Design the hand grip of a small high-purity gas valve, which also has to show from the front whether the valve is open.

- Heights are from the pipe's axis. The stem's plain end is 8 mm across, from 38 to 47 mm, with a flat 0.8 mm deep centred at 43 mm.
- A third of a turn shuts the valve and draws the grip 0.5 mm inward.
- Fixed to the valve is a blue tongue between radii of 10 and 15 mm, up to 46 mm high. It fills about 45 degrees either side of its middle. With the valve open, that middle is 90 degrees anticlockwise of the stem's flat, seen from the front.
- Also fixed: a hexagon up to 28 mm, and a round collar, blue like the tongue and at most 30 mm across, from there up to 36 mm.
- Mounting screws, 23.4 mm from the axis, must stay reachable with a 3 mm key.
- Gloved hands apply up to 2.5 N m.
- Neighbouring valves have scalloped blue grips; this one must look and feel different.
- 200 a year.

The grip is a plain round one, 38 mm across and painted black, against the scalloped blue ones beside it. Its 19 mm radius leaves the mounting screws free. At 200 a year it is turned from 6061 aluminium, with the window milled.

To hide the fixed tongue, the grip is hollow. A ring groove from 19 to 31 mm diameter runs up to 47.5 mm, 1.5 mm over the tongue, and 1 mm is left when the valve is shut. A curved window 5 mm wide, with a centre line of 36 degrees, goes through the 2.5 mm roof. Open, it shows blue. A turn of less than 90 degrees takes it past the tongue, and shutting takes 120. But by itself the shut grip would still show blue, only darker: the collar, 13.5 mm below its face. The grip can't cover it, as the tongue needs the groove open under the window. So a black plastic disc over the collar is asked of the designer of the tongue and collar: 0.5 mm thick and 30 mm across, with a 10.5 mm hole for the stem's 10 mm thread, and cut off straight 8.5 mm from the axis to clear the tongue. With it, the shut valve shows black. The disc slips over the stem before the grip goes on. The grip leaves it 0.5 mm all round, and 1 mm under the hub when the valve is shut.

The hub left inside the groove has an 8 mm bore and an M5 thread at 43 mm, for a set screw onto the stem's flat. A 5.5 mm hole through the outer wall lets the screw in. The underside at 30 mm clears the hexagon.

CAD program (OpenSCAD, mm):

```openscad
// Black handle.

$fn = 96;
eps = 0.01;

clear = 5.5;  // clearance hole of the M5 screw

// Valve stem
stem_d = 8;
stem_handle_z = 38;

// Handle
d = 38;
skirt = 30;
top = 50;
edge = 3;
hub = 19;
screw = 5;
screw_z = 43;
dish = 12;
outer_dish = 17;
dish_depth = 2;
step = top - dish_depth / 2;

// Handle window
window_r = 12.5;
window_w = 5;
window_turn = 90;
black_arc = 36;
groove = 6;
roof = 47.5;
room = 2 * window_r + groove;  // also clears the black disc on the valve's collar

drill_slope = tan(20);  // of a 140 degree point


function arc_points(r, from, to, centre = [0, 0], n = 24) =
    [for (i = [0:n]) let (a = from + (to - from) * i / n) centre + r * [cos(a), sin(a)]];

// The room that a drill leaves under z = 0, to the depth of its full diameter.
module drilling(d, depth) {
    rotate_extrude()
        polygon([[0, eps], [d / 2, eps], [d / 2, -depth], [0, -depth - drill_slope * d / 2]]);
}

// The half section of the handle, as (radius, z).
module section() {
    difference() {
        polygon(concat(
            [[d / 2 - 2, skirt], [d / 2, skirt + 6]],
            arc_points(edge, 0, 90, [d / 2 - edge, top - edge]),
            [
                [outer_dish / 2, top], [outer_dish / 2, step],
                [dish / 2, step], [dish / 2, top - dish_depth],
                [stem_d / 2, top - dish_depth], [stem_d / 2, stem_handle_z],
                [room / 2, stem_handle_z], [room / 2, skirt]
            ]
        ));
        // for the flag
        translate([window_r - groove / 2, skirt - eps])
            square([groove, roof - skirt + eps]);
    }
}

// A slot of so many degrees along the window's circle, with round ends.
module window(arc) {
    start = window_turn - arc / 2;
    end = window_turn + arc / 2;
    polygon(concat(
        arc_points(window_r + window_w / 2, start, end),
        arc_points(window_w / 2, end, end + 180, window_r * [cos(end), sin(end)]),
        arc_points(window_r - window_w / 2, end, start),
        arc_points(window_w / 2, start + 180, start + 360, window_r * [cos(start), sin(start)])
    ));
}

module handle(arc) {
    difference() {
        rotate_extrude() section();
        translate([0, 0, roof - eps])
            linear_extrude(top - roof + 2 * eps) window(arc);
        translate([d / 2, 0, screw_z]) rotate([0, 90, 0])
            drilling(clear, (d - hub) / 2);
        translate([0, 0, screw_z]) rotate([0, 90, 0])
            cylinder(d = screw, h = d);  // tapped M5
    }
}

handle(black_arc);
```
